A drone's rotor arm folds by hand about this pin. Datum: the top face of the fork that holds it, on the pin's axis; z up.

- The fork is 72 mm high, with 12 mm holes in both cheeks and a 44 mm gap.
- The arm's lug turns in the gap on two flanged bushes of 12 mm bore.
- Tightening must draw the cheeks lightly onto the bushes, so that a folded arm stays where it is put. The setting must last.
- At full thrust each bush presses across the pin with about 4 kN, 6.5 mm from the nearer cheek.
- A plastic cap is held on the top end by one M4 screw.
- Below the fork there is room for 20 mm of pin and fastening.
- Weather, dust and chemical spray.
- 2,000 a year.

The pin has to be a bearing surface, a tie bolt and a mounting for the cap. It is turned from 303 stainless bar, which machines well and needs only passivating.

The shank is 11.97 mm, a close sliding fit in fork and bushes. Its worst bending is 4 kN × 6.5 mm = 26 N m, or about 154 MPa, below the 240 MPa or so at which the steel yields.

The full-diameter shank stops 0.3 mm short of the fork's lower face. A washer under an M8 lock nut therefore bears on the fork, not on the shoulder, and the nut can draw the cheeks in and set the drag. The thread runs to 13.7 mm below the fork, room for a 3 mm washer and the nut.

The 4 mm head has flats 16 mm apart, so a socket holds it meanwhile. An M4 thread in it takes the cap's screw.

The model, in build123d:

```python
"""Hinge pin."""

import math
from build123d import *

PITCH = {3: 0.5, 4: 0.7, 5: 0.8, 6: 1.0, 8: 1.25, 10: 1.0, 16: 1.5, 24: 1.5, 30: 1.5}  # ISO 261; from M10 they are fine
JOINT_H = 72
HINGE_PIN = 12
PIN_HEAD, PIN_HEAD_H, PIN_KEY, PIN_THREAD, PIN_RELIEF = 18, 4, 16, 14, 2
X, Y, Z = Vector(1, 0, 0), Vector(0, 1, 0), Vector(0, 0, 1)
sin, cos, tan = (lambda a, f=f: f(math.radians(a)) for f in (math.sin, math.cos, math.tan))


def outline(corners, plane=Plane.XY, inset=0):
    """A sketch from corners (x, y) or (x, y, radius), drawn in by inset all round."""
    if sum(a[0] * b[1] - b[0] * a[1] for a, b in zip(corners, corners[1:] + corners[:1])) < 0:
        corners = corners[::-1]
    points, arcs = [Vector(c[0], c[1]) for c in corners], []
    for k, (p, corner) in enumerate(zip(points, corners)):
        come, go = (p - points[k - 1]).normalized(), (points[(k + 1) % len(points)] - p).normalized()
        turn = math.atan2(come.cross(go).Z, come.dot(go))
        inward, side = Z.cross((come + go).normalized()), math.copysign(1, turn)
        p += inward * (inset / math.cos(turn / 2))
        r = max(corner[2] - side * inset, 0) if len(corner) > 2 else 0
        reach = r * abs(math.tan(turn / 2))
        arcs.append((p - come * reach, p + inward * (side * r * (1 / math.cos(turn / 2) - 1)), p + go * reach))
    edges = []
    for arc, after in zip(arcs, arcs[1:] + arcs[:1]):
        if (arc[2] - arc[0]).length > 1e-6:
            edges.append(Edge.make_three_point_arc(*arc))
        if (after[0] - arc[2]).length > 1e-6:
            edges.append(Edge.make_line(arc[2], after[0]))
    return plane * Face(Wire(edges))


def seat(point, way):
    """The place of a screw or hole that starts at point and goes in along way."""
    way = Vector(way).normalized()
    return Plane(Vector(point), x_dir=(Y if abs(way.X) > 0.7 else X).cross(way).cross(way) * -1, z_dir=-way).location


def turned(corners):
    revolve(outline(corners, Plane.XZ), Axis.Z)


def tap_blind(points, way, d, depth):
    """A blind thread, with its tap drill three pitches deeper."""
    core, deep = round(d - PITCH[d] + 0.01, 1) / 2, depth + 3 * PITCH[d]
    hole = Solid.revolve(outline([(0, 0), (d / 2, 0), (d / 2, -depth), (core, -depth), (core, -deep), (0, -deep - core / tan(59))], Plane.XZ), 360, Axis.Z)
    add([seat(p, way) * hole for p in points], mode=Mode.SUBTRACT)


r, end = HINGE_PIN / 2 - 0.015, -JOINT_H + 0.3
with BuildPart() as pin:
    turned([(0, PIN_HEAD_H), (PIN_HEAD / 2 - 0.5, PIN_HEAD_H), (PIN_HEAD / 2, PIN_HEAD_H - 0.5), (PIN_HEAD / 2, 0), (r, 0), (r, end + 1), (r - 0.5, end), (3.1, end), (3.1, end - PIN_RELIEF), (4, end - PIN_RELIEF),
            (4, end - PIN_THREAD + 0.8), (3.2, end - PIN_THREAD), (0, end - PIN_THREAD)])
    with BuildSketch():  # a socket holds the head while the nut is set
        Circle(PIN_HEAD)
        RegularPolygon(PIN_KEY / 2, 6, major_radius=False, mode=Mode.SUBTRACT)
    extrude(amount=PIN_HEAD_H, mode=Mode.SUBTRACT)
    tap_blind([(0, 0, PIN_HEAD_H)], -Z, 4, 9)

result = pin.part
```
